Shelves and floor boards in a wardrobe cabinet rest on a support at each end, running from front post to back post along the side panel. Distances are from the panel's inner face.

- The posts are 460 mm apart. Each has a mortise 12.2 mm thick, 24.2 mm high and 23 mm deep, centred 20 mm from the panel and 20 mm below the shelf's top.
- The posts' inner faces lie 38 mm from the panel.
- The shelf is 9 mm thick. Its end lies 39 mm from the panel, and its top must be flush with the support's.
- Shelf screws, 3 x 25 mm, come down 48 mm from the panel, 170 mm either side of mid-length.
- Stiffeners under the shelf begin 59 mm from the panel.
- Load: 200 N, spread along the length.
- Six per cabinet, 720 a year.

The load is small: 200 N over 460 mm gives 11.5 Nm, about 1 MPa in the 38 x 40 mm body alone. Spruce does that and is light. The width is set by reach, since the piece must fill the space beside the posts and still offer a ledge.

It is therefore 58 mm wide and 40 mm high, planed and routed, with a rebate 20 mm wide and 9 mm deep along the top inner edge. The shelf drops in flush and bears on 19 mm. The piece ends 1 mm short of the stiffeners.

Tenons 12 mm thick, 24 mm high and 21 mm long leave 2 mm for glue in the mortises. The flat back can be glued to the side panel. Two 2 mm pilot holes go 17 mm below the ledge, for the 16 mm of screw that passes the shelf.

The part in CadQuery (millimetres):

```python
"""Bearer. A batten on the side panel. A shelf lies in its rebate, flush with its top."""

import cadquery as cq

DEPTH = 560
POST = 50  # the posts are 50 mm square
REACH = DEPTH - 2 * POST
TENON, TENON_H = 12, 24
SHORT_TENON = 21
PANEL_BACK = 12
BOARD = 9
LEDGE = 20
BEARER_T = POST - PANEL_BACK + LEDGE
BEARER_H = 40
BEARER_TENON_AT = 20
PILOT = 2
PILOT_DEEP = 17
SCREW_PITCH = 340

tenons = cq.Workplane("XY", origin=(0, BEARER_TENON_AT, 0)).box(REACH + 2 * SHORT_TENON, TENON, TENON_H)
rebate = cq.Workplane("XY", origin=(0, BEARER_T, BEARER_H / 2)).box(REACH, 2 * LEDGE, 2 * BOARD)

result = (
    cq.Workplane("XY")
    .box(REACH, BEARER_T, BEARER_H, centered=(True, False, True))
    .union(tenons)
    .cut(rebate)
    .copyWorkplane(cq.Workplane("XY", origin=(0, BEARER_T - LEDGE / 2, BEARER_H / 2)))
    .rarray(SCREW_PITCH, 1, 2, 1)
    .hole(PILOT, BOARD + PILOT_DEEP)
)
```
